- 400 a year: posts that carry a track's inner frame between the hull and an outer side plate.
- Zero is the hull's outer face. The hull has an M5 thread through 8 mm of aluminium.
- The frame, 52.5 mm wide, slides over the post from outside; its bores are 8.1 mm.
- The side plate's inner face lies at 52.5 mm. An M4 screw comes through it and reaches 7.2 mm past that face.
- One of the five posts on each side has no screw at its outer end and stands free.
- Take 150 N across the middle of one post as the worst load.
- Only the outer end can be reached with a tool. Water gets in.

A free post with 150 N at 26 mm sees 3.9 N m at its foot. On a 7.9 mm body that is about 81 MPa, which 7075 carries with ease at little weight.

The post is turned from bar in one piece with its M5 stud, so there is no loose screw to fit from inside the hull. A 3.8 mm neck, 2 mm long, lets the thread run out and the shoulder seat flat. Tightened to about 2.3 kN, the shoulder would tip only at some 9 N m, so it takes most of the bending off the neck.

The body leaves 0.2 mm in the frame's bores, and its length of 52.5 mm sets the side plate's distance. The outer end has an M4 thread 10 mm deep and two flats for a 7 mm spanner over the last 6 mm. All ten are alike, also those whose end thread stays empty.

The part in CadQuery (millimetres):

```python
"""Spacer."""

import cadquery as cq

FRAME_W = 52.5
SPACER_D = 8
PITCH = {2: 0.4, 2.5: 0.45, 3: 0.5, 4: 0.7, 5: 0.8, 6: 1, 8: 1.25}


def tapped(body, m, depth):
    """Blind threads, with the tap drill three pitches deeper."""
    for d, deep in ((m, depth), (m - PITCH[m], depth + 3 * PITCH[m])):
        body = body.faces(">Z").workplane(origin=(0, 0, FRAME_W)).hole(d, deep)
    return body


def turned(points):
    """A body of revolution through (diameter, place along the axis)."""
    return (
        cq.Workplane("XZ")
        .polyline([(d / 2, z) for d, z in points])
        .close()
        .revolve(360, (0, 0), (0, 1))
    )


SPACER = [(0, -7), (3.8, -7), (5, -6.4), (5, -2), (3.8, -2), (3.8, 0), (SPACER_D - 0.1, 0), (SPACER_D - 0.1, FRAME_W - 0.4), (SPACER_D - 0.9, FRAME_W), (0, FRAME_W)]

spacer = tapped(turned(SPACER), 4, 10)

# 7 spanner
flats = (
    cq.Workplane("XY", origin=(0, 0, FRAME_W - 6))
    .pushPoints([(-4.25, 0), (4.25, 0)])
    .box(1.5, 8, 6, centered=(True, True, False))
)

result = spacer.cut(flats)
```
